Resist and rinsing solvent collect in a spin coater's lift-out bowl, 190 mm inside, whose 0.8 mm floor of stainless 304 has a 48 mm hole for the spindle. Design the neck that stands on the edge of this hole and keeps a pool 15 mm deep from running down to the spindle; it stays on the bowl and is washed with it in acetone and isopropanol. Heights count from the floor's underside on the spindle axis: a splash collar 36 mm across reaches up to 6 mm, the chuck's hub of 20 mm diameter begins at 6.5 mm, and the chuck's disc lies at 22 mm, all turning at up to 8,000 rpm, while the bowl can shift at most 1.7 mm sideways in its seat; 300 necks are needed a year.

Stainless 304 bears the solvents and welds to a floor of the same steel. The neck is round, so it is turned from bar; once it is welded in, neck and bowl are polished together.

A spigot of 47.9 mm drops into the 48 mm hole and ends level with the floor's underside. Its wall of 0.95 mm is close to the floor's 0.8 mm, so a weld round that end heats both edges alike. Above it, a 50 mm shoulder rests on the floor and sets the height.

The mouth stands 17.5 mm up, which is 16.7 mm above the floor's upper face. The bowl then holds about 26,000 mm² x 16.7 = 0.43 litres before anything runs over, and 4.5 mm remain under the chuck's disc.

The mouth is 26 mm wide, 3 mm clear of the hub all round. That exceeds the bowl's 1.7 mm of play, so they cannot touch. Below, a 46 mm bore passes the splash collar with 5 mm to spare. The cone between them, about 2 mm thick, sheds drops outward into the bowl.

The model, in build123d:

```python
"""Bowl neck. Keeps liquid off the spindle. Its spigot lies in the bowl's floor."""

from build123d import *

EDGE_BREAK = 0.3
BOWL_T = 0.8
BOWL_HOLE = 48
NECK_D, NECK_BORE, NECK_MOUTH, NECK_SPIGOT_D = 50, 46, 26, BOWL_HOLE - 0.1  # the bowl meets the side of its seat before the mouth can meet the chuck's hub
NECK_SHOULDER, NECK_H, NECK_RIM = 10, 17.5, 1.5


def corners(sketch, *points):
    """The vertices of a sketch at these points."""
    return [sketch.vertices().sort_by_distance((*point, 0))[0] for point in points]


spigot, mouth = NECK_SPIGOT_D / 2, NECK_MOUTH / 2
with BuildPart() as neck:
    with BuildSketch(Plane.XZ) as section:
        Polygon((NECK_BORE / 2, 0), (spigot, 0), (spigot, BOWL_T), (NECK_D / 2, BOWL_T), (NECK_D / 2, NECK_SHOULDER), (mouth + NECK_RIM, NECK_H),
                (mouth, NECK_H), (mouth, NECK_H - NECK_RIM), (NECK_BORE / 2, NECK_SHOULDER - 1), align=None)
        chamfer(corners(section, (mouth, NECK_H)), EDGE_BREAK)
    revolve(axis=Axis.Z)

result = neck.part
```
